Two steel side plates of a breaker mechanism, each 2 mm thick, must be tied together with their inner faces 32.4 mm apart; each has 3.1 mm holes for the purpose and only 1 mm of free room outside. In one position the piece is also the pivot of a 2 mm thick lever with a 5.1 mm hole, which stands in the middle between two loose tubes of 5.2 mm bore. In the other it stops that lever when the breaker trips, and a sliding cam strikes it. The pivot carries about 260 N in service and 510 N during a short circuit. The same piece should serve both places, 200,000 a year.

Taken as a simple beam with 510 N at mid-span, a 5 mm pin sees 510 x 32.4 / 4 / 12.3 = 340 MPa. A 4 mm pin would see about 660, so I take 5 mm, which also suits the lever's bore.

The middle must resist wear from the lever and blows from the cam, while the ends must be soft enough to rivet. Case-hardening steel 16MnCr5 allows both: the pin is hardened between its ends only, then phosphated.

Each end steps down to a 3 mm tenon that passes through the plate. The shoulders, 32.4 mm apart, set the plates' spacing without a separate spacer. Riveting forms heads 4.4 mm across and 0.8 mm high, inside the 1 mm of room. Cold heading makes the stepped shape from wire without waste, and both ends are alike, so the pin can't go in the wrong way round.

CAD program (build123d, mm):

```python
"""Frame pin."""

from build123d import *

FRAME_T = 2
TENON_D = 3
FRAME_X = 16.2
STUD_D = 5


def outline(corners, radius=0):
    """A polygon; a corner's third number is its own radius."""
    with BuildSketch(mode=Mode.PRIVATE) as sketch:
        points = [c[:2] for c in corners]
        area = sum(a[0] * b[1] - a[1] * b[0] for a, b in zip(points, points[1:] + points[:1]))
        Polygon(*(points if area > 0 else points[::-1]), align=None)
        for x, y, r, *_ in [(*c, radius) for c in corners]:
            if r:
                fillet(sketch.vertices().sort_by_distance((x, y, 0))[0], r)
    return sketch.sketch


def round_piece(profile):
    """A piece about z, from (diameter, z) points."""
    with BuildPart() as piece:
        with BuildSketch(Plane.XZ):
            add(outline([(0, profile[0][1]), *[(d / 2, z) for d, z in profile], (0, profile[-1][1])]))
        revolve(axis=Axis.Z)
    return piece.part


def riveted_end(start, staked, head_d=4.4, head=0.8, d=TENON_D):
    """The end of a tenon from the sheet's far face on: its head, or the stock for it."""
    if staked:
        return [(d, start), (head_d, start), (head_d, start + head)]
    return [(d, start + head * (head_d / d) ** 2)]


staked = True
d = STUD_D
half = [(d, FRAME_X), (TENON_D, FRAME_X), *riveted_end(FRAME_X + FRAME_T, staked)]

result = round_piece([(d, -z) for d, z in reversed(half)] + half)
```
